Behind an underwater vehicle, a 12 mm plastic-jacketed tether runs along the underside of a 6 mm steel plate. A separate wire takes the towing pull; this part only has to hold the jacket still, so that bending and tugging don't reach the plug further forward. The plate has two M4 through threads, 13 mm to each side of the tether's centreline. The part comes off at every service, often with cold hands, and lives in salt water. Yearly need: 100.

A firm grip that doesn't cut the jacket is what counts. I mill a block of acetal, 16 along the tether, 40 wide and 18 high: it doesn't corrode, and it is softer than metal against the cable.

The groove is 12 wide with a round bottom, and 11.2 deep. Screwed flat against the plate, the block therefore squeezes the tether by 0.8 mm, and the faces meet before anyone can crush it. Under the groove 6.8 mm of plastic remains. The tether bends over the groove's rims at both ends of the block at every tug, and square rims, with no radius at all, could cut into the jacket. Both are therefore rounded by 2 mm; that leaves 12 mm of full grip, and 4.8 mm of plastic under the groove at the very ends.

The two M4 heads sit in 8 mm counterbores, 7.5 deep, so nothing catches on ropes or weed. That leaves 10.5 mm under each head, and an M4 x 16 screw reaches 5.5 mm into the 6 mm plate without standing out above. The lower outer edges are rounded by 2 mm.

The part in build123d (millimetres):

```python
"""Tether clip."""

from collections import namedtuple
from build123d import *

UP = (0, 0, 1)
SIDES = (1, -1)
CLEARANCE = {3: 3.4, 4: 4.5, 5: 5.5, 6: 6.6, 8: 9}
COUNTERBORE = {3: 6, 4: 8, 6: 11}
DRILL_POINT = 0.182  # length of a 140 degree point over its diameter
Holes = namedtuple("Holes", "spots way d depth through tap thread sink bore ream", defaults=(True, 0, 0, 0, None, False))


def counterbored(m, spots, way, depth, floor):
    return Holes(spots, way, CLEARANCE[m], depth, bore=(COUNTERBORE[m], depth - floor))


def both_ends(half):
    """An upright outline from its right half."""
    return [*half, *((-p[0], *p[1:]) for p in reversed(half))]


TETHER_D = 12
CLIP_SCREW_Y = 13
CLIP_SIZE, CLIP_GRIP, CLIP_NIP = (16, 40, 18), 10.5, 0.8
CLIP_RIM = 2  # radius of the groove's rims, over which the tether bends
CLIP_HOLES = [counterbored(4, [(0, k * CLIP_SCREW_Y, -CLIP_SIZE[2]) for k in SIDES], UP, CLIP_SIZE[2], CLIP_GRIP)]


def outline(points, plane=Plane.XY):
    """A closed sketch through (u, v) or (u, v, corner radius)."""
    if sum(a[0] * b[1] - a[1] * b[0] for a, b in zip(points, [*points[1:], points[0]])) < 0:
        points = points[::-1]
    with BuildSketch(plane) as sketch:
        Polygon(*(p[:2] for p in points), align=None)
        for u, v, radius in (p for p in points if len(p) == 3 and p[2]):
            fillet(sketch.vertices().sort_by_distance((u, v, 0))[0], radius)
    return sketch.sketch


def turn(profile, mode=Mode.ADD):
    """Revolves (radius, z) about z."""
    revolve(outline(profile, Plane.XZ), Axis.Z, mode=mode)


def drill(table):
    """Cuts each set of holes, with its countersink or counterbore, its thread at the major diameter, and its point."""
    for holes in table:
        r = (holes.tap or holes.d) / 2
        wall = [(r, 0)]
        if holes.sink:
            wall = [(holes.sink / 2, 0), (r, holes.sink / 2 - r)]
        if holes.bore:
            wall = [(holes.bore[0] / 2, 0), (holes.bore[0] / 2, holes.bore[1]), (r, holes.bore[1])]
        if holes.tap and not holes.through:
            wall += [(r, holes.thread), (holes.d / 2, holes.thread)]
        wall += [(wall[-1][0], holes.depth), (0, holes.depth + (0 if holes.through else DRILL_POINT * holes.d))]
        with BuildPart(mode=Mode.PRIVATE) as cutter:
            turn([(0, 0), *wall])
        with Locations(*(Plane(spot, z_dir=holes.way) for spot in holes.spots)):
            add(cutter.part, mode=Mode.SUBTRACT)


def tether_clip_section():
    with BuildSketch(Plane.YZ) as section:
        add(outline(both_ends([(CLIP_SIZE[1] / 2, 0), (CLIP_SIZE[1] / 2, -CLIP_SIZE[2], 2)])))
        SlotCenterPoint((0, 0), (0, CLIP_NIP - TETHER_D / 2), TETHER_D, mode=Mode.SUBTRACT)
    return section.sketch


with BuildPart() as part:
    extrude(tether_clip_section(), CLIP_SIZE[0] / 2, both=True)
    ends = [e for face in part.faces().filter_by(Axis.X) for e in face.edges()]
    fillet([e for e in ends if abs(e.center().Y) < TETHER_D / 2 + 1 and e.center().Z > 1 - CLIP_SIZE[2]], CLIP_RIM)  # the groove's rims only
    drill(CLIP_HOLES)

result = part.part
```
